Behind each charging plate in a mower's nose, a 2.5 mm lead is pushed on to a tab. This part shields that space from grass and splashes, and keeps a tug on the lead away from the tab.

Depths are measured inward from the nose's outer face, x along the plate from its middle:
- Two ribs inside the nose, at x ±34, end at depth 6.2. The part bears on them.
- The nose's wall is 3 mm thick. Its inner face lies at a depth of about 3 behind the plate's middle, and up to about 5 by the ribs, where the nose curves back.
- Four bosses of the plate's frame, 6.4 across, end at depth 11, at (±22, ±7.8). They take 2.9 mm screws from behind, which also pull the frame tight.
- The lead must be gripped at one of the ribs and leave at that end. The same part serves the left and right plates.
- Damp and outdoor temperatures; 1.8 A in the lead.
- Needed: 20,000 a year.

A shallow tray can do all of this in one moulding. It is ASA with 2 mm walls, leaning 8° so that it leaves the mould easily, and its gate is on the back, out of sight.

The rim is 80 × 34 mm, so it reaches past both ribs and bears on them at depth 6.2. The floor's inner face lies at depth 11.3, which is 0.3 mm behind the four bosses. Four 3.3 mm holes there let the screws pull tray and frame together with the nose between them. Without that gap, rim and floor would touch at the same moment: where the bosses come out 0.1 mm long, the floor would stop on them first and the frame would stay loose. With it, such bosses still leave 0.2 mm, and the rim bears first.

A level rim would let in grass and splashes: between the ribs it would stand about 3 mm off the nose's inner face, above and below. So each long wall carries a lip there, 1.4 mm thick, that follows the nose. It is 2.7 mm high at the middle, which leaves 6.2 − 3 − 2.7 = 0.5 mm, and 0.9 mm high at its ends, which stop at x ±32 to clear the ribs. The lips are alike at both ends and suit the nose where it curves back most; where it curves back less, up to about 2 mm stays open.

At x ±34 a small rib rises from the floor to depth 8.4. That leaves 2.2 mm for a 2.5 mm lead, which is pinched by 0.3 mm before a tug reaches the tab. Both end walls have a slot for the lead. With ribs and slots at both ends, one mould serves both sides of the mower.

The part in FreeCAD (millimetres):

```python
"""Contact cover. z = 0 is the nose's outer face and z points outward, so depth 6.2 is z = -6.2."""

import math
import FreeCAD as App
import Part
from FreeCAD import Vector

contact_screws = [(22, 7.8), (-22, 7.8)]
contact_rib = (34, -6.2)  # two ribs behind each plate: place along it, and depth
contact_cover, lead_grip = (80, 34, -11), 2.2  # length, height, where the frame's bosses end; what is left for the lead between cover and rib
boss_gap = 0.3  # between bosses and floor, so that the rim bears first
nose_inside = [(34, -5), (17, -3.5), (0, -3), (-17, -3.5), (-34, -5)]  # the nose's inner face along the plate, where it curves back most
lip = (32, 1.4, 0.5)  # on each long wall: half its length, its thickness, and its gap to the nose


def pin(x, y, z0, z1, d, draft=0.6):
    """A round boss or core pin, d across at z0, tapering toward z1."""
    length = abs(z1 - z0)
    less = length * math.tan(math.radians(draft))
    return Part.makeCone(d / 2, d / 2 - less, length, Vector(x, y, z0), Vector(0, 0, z1 - z0))


def rectangle(x0, x1, y0, y1, z, radius=0.0):
    """A rectangular wire at height z, with round corners if a radius is given."""
    if not radius:
        points = [Vector(x0, y0, z), Vector(x1, y0, z), Vector(x1, y1, z), Vector(x0, y1, z)]
        return Part.makePolygon([*points, points[0]])
    corners = [
        (x1 - radius, y0 + radius, 270),
        (x1 - radius, y1 - radius, 0),
        (x0 + radius, y1 - radius, 90),
        (x0 + radius, y0 + radius, 180),
    ]
    arcs = [Part.makeCircle(radius, Vector(x, y, z), Vector(0, 0, 1), a, a + 90) for x, y, a in corners]
    edges = []
    for arc, following in zip(arcs, [*arcs[1:], arcs[0]]):
        start = arc.valueAt(arc.LastParameter)
        end = following.valueAt(following.FirstParameter)
        edges += [arc, Part.makeLine(start, end)]
    return Part.Wire(edges)


def pad(x0, x1, y0, y1, z0, z1, radius=0.0, draft=1.0):
    """A rectangular pad or pocket with round corners, of these sizes at z0, tapering toward z1."""
    less = abs(z1 - z0) * math.tan(math.radians(draft))
    wide = rectangle(x0, x1, y0, y1, z0, radius)
    narrow = rectangle(x0 + less, x1 - less, y0 + less, y1 - less, z1, radius - less if radius else 0.0)
    return Part.makeLoft([wide, narrow], True, True)


def mirrored(spots):
    return [(x, side * y) for x, y in spots for side in (1, -1)]


long, high, bosses = contact_cover
floor = bosses - boss_gap
reach, thick, gap = lip
outline = [(-34, -8), (34, -8), *[(x, z - gap) for x, z in nose_inside]]
profile = Part.makePolygon([Vector(x, -high, z) for x, z in [*outline, outline[0]]])
under_nose = Part.Face(profile).extrude(Vector(0, 2 * high, 0))

cover = pad(-long / 2, long / 2, -high / 2, high / 2, contact_rib[1], floor - 2, 6, 8)
cover = cover.cut(pad(-long / 2 + 2, long / 2 - 2, -high / 2 + 2, high / 2 - 2, contact_rib[1], floor, 4, 8))
cover = cover.makeFillet(1, [e for e in cover.Edges if abs(e.CenterOfMass.z - floor) < 0.01])
cover = cover.cut([pin(x, y, floor + 1, floor - 3, 3.3) for x, y in mirrored(contact_screws)])
cover = cover.cut(pad(-long / 2 - 2, long / 2 + 2, -2, 2, 0, floor + 1, 0, 3))  # the lead leaves at either end
grips = [pad(x - 0.7, x + 0.7, -4, 4, floor - 1, contact_rib[1] - lead_grip) for x in (contact_rib[0], -contact_rib[0])]  # they pinch it against the nose's rib
lips = [pad(-reach, reach, y - thick / 2, y + thick / 2, contact_rib[1] - 1, -3).common(under_nose) for y in (high / 2 - 1, 1 - high / 2)]  # the lips keep out grass and splashes
cover = cover.multiFuse(grips + lips).removeSplitter()

result = cover
Part.show(result)
```
